The water tank of a mopping robot is filled through a round hole, 14 mm across, in a flat plastic cover 2.2 thick. I need what closes it. Nothing else touches the part.

Owners open it with wet fingers, perhaps every day, and it has to stay in by itself when the tank is carried or the robot is turned over in its parcel. A small pump draws the tank empty from below, so air must be able to follow the water. The robot's lid comes down to 5.8 above the cover. The water is cold and may contain a little floor cleaner.

Quantity: 300,000 a year.

A seal that is pulled out daily has to stretch and recover, and cleaner must not harm it. Silicone does this, pressed in a simple two-part mould.

The neck is 14.5 across, 0.5 more than the hole, so it seals all round. Below the cover it swells to a bead of 15.6, which holds the plug in when the tank is upside down. From there it tapers to 13.2 and finds the hole easily. The neck is hollow, 10.4 wide inside, and so gives way when the bead passes.

A flange 20 across rests on the cover. A tab, 7 wide, reaches 16.5 from the centre for wet fingers. A flat tab would lie only 0.2 above the cover, and no fingertip would get under it. So it slopes up from the flange until the underside of its tip is 3 above the cover; its upper side, there at 4.4, still clears the lid by 1.4. The rest of the top stands only 1.6 high, well under the lid.

A 1.3 mm hole through the top lets air in as the pump draws. The price is that a full tank can drip when it is tipped over.

The model, in build123d:

```python
"""Tank plug. z = 0 lies on the tank's cover."""

import math
from itertools import groupby
from build123d import *

DRAFT = 0.6
BOX_WALL = 2.2


def polar(r, angle, about=(0, 0)):
    return about[0] + r * math.cos(math.radians(angle)), about[1] + r * math.sin(math.radians(angle))


def poly(*corners):
    """An outline through (x, y) or (x, y, radius)."""
    with BuildSketch() as outline:
        with BuildLine():
            Polyline(*[c[:2] for c in corners], close=True)
        make_face()
        for x, y, r in (c for c in corners if len(c) == 3 and c[2]):
            fillet(outline.vertices().sort_by_distance((x, y, 0))[0], r)
    return outline.sketch


def discs(points, d):
    with BuildSketch() as pattern:
        with Locations(*points):
            Circle(d / 2)
    return pattern.sketch


def disc(d, at=(0, 0)):
    return discs([at], d)


def hull(*circles):
    """The outline that a belt takes round circles (x, y, radius)."""
    outermost = lambda a: max(circles, key=lambda c: c[0] * math.cos(a) + c[1] * math.sin(a) + c[2])
    ring = [c for c, _ in groupby(outermost(math.radians(a)) for a in range(360))]
    ring = ring[:-1] if ring[0] == ring[-1] else ring
    pairs = list(zip(ring, ring[1:] + ring[:1]))
    ways = [math.degrees(math.atan2(b[1] - a[1], b[0] - a[0]) - math.acos((a[2] - b[2]) / math.dist(a[:2], b[:2]))) for a, b in pairs]
    with BuildSketch() as outline:
        with BuildLine():
            for (a, b), before, way in zip(pairs, ways[-1:] + ways, ways):
                CenterArc(a[:2], a[2], before, (way - before) % 360)
                Line(polar(a[2], way, a), polar(b[2], way, b))
        make_face()
    return outline.sketch


def slot(a, b, d):
    return hull((*a, d / 2), (*b, d / 2))


def drafted(sketches, z0, z1, taper=DRAFT, on=Location()):
    """The sketches at z0, drawn to z1; they narrow on the way."""
    faces = [f for s in (sketches if isinstance(sketches, list) else [sketches]) for f in s.faces()]
    solids = [Solid.extrude(f, (0, 0, z1 - z0)) for f in faces]
    if taper:
        base = Plane((0, 0, 0), z_dir=(0, 0, z1 - z0))
        solids = [s.draft(s.faces() - s.faces().filter_by(Plane.XY), base, taper) for s in solids]
    return [on * Pos(0, 0, z0) * s for s in solids]


def pocket(*feature, **options):
    add(drafted(*feature, **options), mode=Mode.SUBTRACT)


def bore(sketches, z0, z1, on=Location()):
    pocket(sketches, z0, z1, 0, on=on)


def turned(*profile):
    """A profile of (radius, z), revolved about z; its seam lies toward -x."""
    return revolve(Plane.XZ * poly(*profile), Axis.Z, mode=Mode.PRIVATE).solid().rotate(Axis.Z, 187)


with BuildPart() as plug:
    add(turned((0, 1.6), (9.5, 1.6), (10, 1), (10, 0), (7.25, 0), (7.25, -BOX_WALL), (7.8, -BOX_WALL - 0.5), (6.6, -5), (5.2, -5), (5.2, 0), (0, 0)))
    # The tab's side view, drawn on past its tip; at the tip, 16.5 out, its underside is 3 up, for a fingertip
    rise = poly((-5, 0.2), (8, 0.2), (25, 5.8), (25, 7.2), (8, 1.6), (-5, 1.6))
    add(drafted(slot((0, 0), (13, 0), 7), 0, 5, 0)[0] & drafted(rise, -4, 4, 0, on=Plane.XZ.location)[0])
    bore(disc(1.3), -1, 2)  # lets air in as the water runs out

result = plug.part
```
